In a toy robot's projector this part holds lamp and condenser behind the film, guides the film's tray and stops its disc at eight pictures, with at most 3.5 N of pressure; 100,000 a year. Depths count backward from the chest rails that it stands on, places (left, up) from the optical axis: 5.4 mm chest posts at (4, 16), (19, −17) and (−11.5, −32.1) end at a circuit board at depth 7.6, which keeps the part down. A round tray, 47.2 mm across, slides in from the right to centre (−15, −5.5), its disc's back at depth 3.6 with 0.1 mm of play and eight 2.2 mm holes on a 7 mm radius; the condenser is 15 mm across, 13 clear, with its rim's back at 8.3, and the lamp's board lies at depth 20, screwed 8 mm left and right of the axis, behind a 24 mm wide window in the circuit board.

One ABS moulding does all three jobs, in black to keep stray light down. Its base is a 1.5 mm plate behind the disc. A rim, 1.4 mm wide at its root and 1.2 at its drafted end, stands from it on the rails and guides the tray with 0.2 to 0.25 mm of room on each side, open to the right. Sleeves round the posts reach back to the circuit board, so the part needs no screws of its own.

The detent is a finger cut free in the plate, 5 mm wide, 14 long from its root to its cone and 1.5 thick. Its stiffness is 2,300 × 5 × 1.5³ / (4 × 14³) = 3.5 N/mm. A cone on it drops into the disc's holes. Bent 0.2 mm at rest it presses with 0.7 N, and between two pictures, at 0.8 mm, with 2.8 N. The 45° flank lets disc and tray push it aside.

The condenser sits on a ledge and is cemented there, as its seat is open toward the disc. Behind it a hollow cone narrows from 13 to 7.8 mm at the lamp, with a screw boss on each side.

The part in build123d (millimetres):

```python
"""Lamp house. x is the robot's left, y its back and z up; the chest rails end at y = 28.2, and the optical axis is at x = 0, z = 170."""

import math
from functools import cache
from build123d import *

RIB = 1.4
DRAFT, CORE_DRAFT = 1.5, 0.6  # outer faces, which lean from each seam; ribs, bosses and bores
BOSS = 5.4
SMALL_PILOT = 1.8
SMALL_BOSS = 4.6
BOARD_Y = 35.8
BOARD_WINDOW = (12, 160.5, 182.3)
PACK_SCREWS = ((4, 186), (19, 153), (-11.5, 137.9))  # round the film tray's way
LENS_Z = 170
DISC_T = 2
FILM_R = 16
DISC_SLANT = 20
TRAY = 47.2
TRAY_T = 1.5
RAIL_Y, PLATE_T, LAMP_PLATE_Y = 28.2, 1.5, 32.1
TRAY_Y = RAIL_Y + 0.05
DISC_Y = TRAY_Y + TRAY_T + 0.05
DETENT_R, DETENT_HOLE, DETENT_DEPTH, DETENT_PRESS, FINGER = 7, 2.2, 0.6, 0.3, (5, 14)  # the spring finger's width, and its length from root to cone: 3.5 N/mm
CONDENSER = 15
CONDENSER_CLEAR = 13
CONDENSER_Y = 35.9
LAMP_Y, LAMP_SCREW_X = 48.2, 8
CUT = Mode.SUBTRACT


def point(axis, t, u, v):
    """t along the axis; u and v are the other two of x, y and z, in that order."""
    return Vector(*{"x": (t, u, v), "y": (u, t, v), "z": (u, v, t)}[axis])


def rod(axis, d, start, end, at=(0, 0), draft=0.0):
    """A round bar, d across at start, that grows by draft toward end."""
    plane, length = Plane(point(axis, start, *at), z_dir=point(axis, end - start, 0, 0)), abs(end - start)
    return Solid.make_cone(d / 2, d / 2 + length * math.tan(math.radians(draft)), length, plane) if draft else Solid.make_cylinder(d / 2, length, plane)


def outline(axis, t, corners, grow=0.0, r=0.0):
    """A polygon across the axis, grown all round, with corners of radius r."""
    corners = [Vector(*c) for c in corners]
    turn = math.copysign(1, sum(a.cross(b).Z for a, b in zip(corners, corners[1:] + corners[:1])))
    marks = []
    for a, b, c in zip(corners[-1:] + corners, corners, corners[1:] + corners[:1]):
        p, q = (b - a).normalized(), (c - b).normalized()
        b = b + Vector(p.Y + q.Y, -p.X - q.X) * (turn * grow / (1 + p.dot(q)))
        radius, half = r + grow * turn * math.copysign(1, p.cross(q).Z), math.radians(p.get_angle(q) / 2)
        back = radius * math.tan(half)
        marks.append([point(axis, t, m.X, m.Y) for m in ((b - p * back, b + (q - p).normalized() * (radius / math.cos(half) - radius), b + q * back) if r else (b,))])
    return Wire([e for m, following in zip(marks, marks[1:] + marks[:1]) for e in [Edge.make_three_point_arc(*m) for _ in m[2:]] + [Edge.make_line(m[-1], following[0])]])


def prism(axis, corners, start, end, draft=0.0, r=0.0, grow=0.0):
    """A polygon drawn from start to end; it grows by draft on the way."""
    first = outline(axis, start, corners, grow, r)
    if not draft:
        return Solid.extrude(Face(first), point(axis, end - start, 0, 0))
    return Solid.make_loft([first, outline(axis, end, corners, grow + abs(end - start) * math.tan(math.radians(draft)), r)], ruled=True)


def slab(axis, u, v, start, end, draft=0.0, r=0.0):
    """A box, u[0] to u[1] by v[0] to v[1] at start."""
    return prism(axis, ((u[0], v[0]), (u[1], v[0]), (u[1], v[1]), (u[0], v[1])), start, end, draft, r)


def turned(axis, profile, at=(0, 0)):
    """A profile of (radius, place along the axis), turned about the axis."""
    face = Face(Wire.make_polygon([point(axis, t, at[0], at[1] + r) for r, t in profile]))
    return Solid.revolve(face, 360, Axis(point(axis, 0, *at), point(axis, 1, 0, 0)))


def polar(r, degrees, centre=(0, 0)):
    return (centre[0] + r * math.cos(math.radians(degrees)), centre[1] + r * math.sin(math.radians(degrees)))


def both(size):
    return (-size, size)


LENS_AT = (0, LENS_Z)
DISC_AT = polar(FILM_R, 180 + DISC_SLANT, LENS_AT)
SLOT_R = TRAY / 2 + 0.15
CONDENSER_EDGE = 1.2
DETENT_AT = (DISC_AT[0] - DETENT_R * math.cos(math.radians(DISC_SLANT)), DISC_AT[1] - DETENT_R * math.sin(math.radians(DISC_SLANT)))
FINGER_ROOT, FINGER_TIP = DETENT_AT[1] - FINGER[1], DETENT_AT[1] + 2.2
LAMP_SCREWS = tuple((x, LENS_Z) for x in both(LAMP_SCREW_X))
LAMP_PLATE = ((-28.5, 139.3), (-16.3, 139.3), (-16.3, 133.6), (-7, 133.6), (-5.5, 139.3), (24, 148), (24, 158), (11, 163), (10.2, 173.5), (7, 177.5), (7, 181.5), (8.5, 183), (8.5, 189.8), (-22, 189.8), (-28.5, 181))


def tray_way(r, start, end, draft=0.0):
    """The outline of the tray's pocket: round at its inner end, and open toward -x."""
    x, z = DISC_AT
    return rod("y", 2 * r, start, end, (x - 0.1, z), draft).fuse(slab("y", (-60, x - 0.1), (z - r, z + r), start, end, draft))


def lamp_room(more=0.0):
    """The condenser's seat, and the cone behind it."""
    r, ledge = CONDENSER / 2 + more, CONDENSER_Y + CONDENSER_EDGE / 2 + more
    return turned("y", ((0, LAMP_PLATE_Y - 1), (r + 0.2, LAMP_PLATE_Y - 1), (r + 0.03, ledge), (CONDENSER_CLEAR / 2 + more, ledge), (3.9 + more, LAMP_Y), (0, LAMP_Y)), LENS_AT)


@cache
def make_lamp_house():
    """Plate, tray guide and the lamp's cone. A spring finger drops into the disc's holes: it sets each picture, presses the disc on the tray and keeps the tray in."""
    back, face, (x, _), half = LAMP_PLATE_Y + PLATE_T, DISC_Y + DISC_T, DETENT_AT, FINGER[0] / 2
    with BuildPart() as part:
        add(prism("y", LAMP_PLATE, LAMP_PLATE_Y, back, -1, r=1))
        add(tray_way(SLOT_R + RIB, LAMP_PLATE_Y, RAIL_Y, -DRAFT) & prism("y", LAMP_PLATE, LAMP_PLATE_Y, RAIL_Y, -1, r=1))
        add(tray_way(SLOT_R, LAMP_PLATE_Y, RAIL_Y, DRAFT), mode=CUT)
        add(slab("y", (PACK_SCREWS[2][0] - 2.2, PACK_SCREWS[2][0] + 2.2), (PACK_SCREWS[2][1], DISC_AT[1]), LAMP_PLATE_Y, RAIL_Y, DRAFT), mode=CUT)  # the rim is open at the lowest boss
        add(turned("y", ((0, back), (CONDENSER / 2 + 1.5, back), (CONDENSER / 2 + 1.4, CONDENSER_Y + 1), (5.4, LAMP_Y), (0, LAMP_Y)), LENS_AT))
        add([rod("y", SMALL_BOSS, LAMP_Y, CONDENSER_Y + 2.5, p, CORE_DRAFT) & slab("y", both(BOARD_WINDOW[0]), (160, 180), back, LAMP_Y) for p in LAMP_SCREWS])
        add([slab("y", sorted((s * 7, s * (LAMP_SCREW_X + 2.3))), (LENS_Z - 2.35, LENS_Z + 2.35), CONDENSER_Y + 2.5, LAMP_PLATE_Y, CORE_DRAFT) for s in (1, -1)])
        add([rod("y", BOSS + 2, BOARD_Y - 0.05, back, p, 1) for p in PACK_SCREWS])  # sleeves that the main board presses
        add(slab("y", (-26.5, -17), (178, 179.2), BOARD_Y - 0.05, back, CORE_DRAFT))  # rib under the board's free corner
        add([lamp_room(), *(rod("y", SMALL_PILOT, LAMP_Y, LAMP_Y - 6, p, -CORE_DRAFT) for p in LAMP_SCREWS), *(rod("y", BOSS + 0.12, BOARD_Y, RAIL_Y, p, DRAFT) for p in PACK_SCREWS)], mode=CUT)
        add(slab("y", (x - half - 1.2, x + half + 1.2), (FINGER_ROOT, FINGER_TIP + 1.2), LAMP_PLATE_Y, back) - slab("y", (x - half, x + half), (FINGER_ROOT - 1, FINGER_TIP), LAMP_PLATE_Y, back), mode=CUT)
        add(rod("y", DETENT_HOLE - 2 * DETENT_DEPTH, face - DETENT_DEPTH - DETENT_PRESS, LAMP_PLATE_Y, DETENT_AT, 45))
    return part.part


result = make_lamp_house()
```
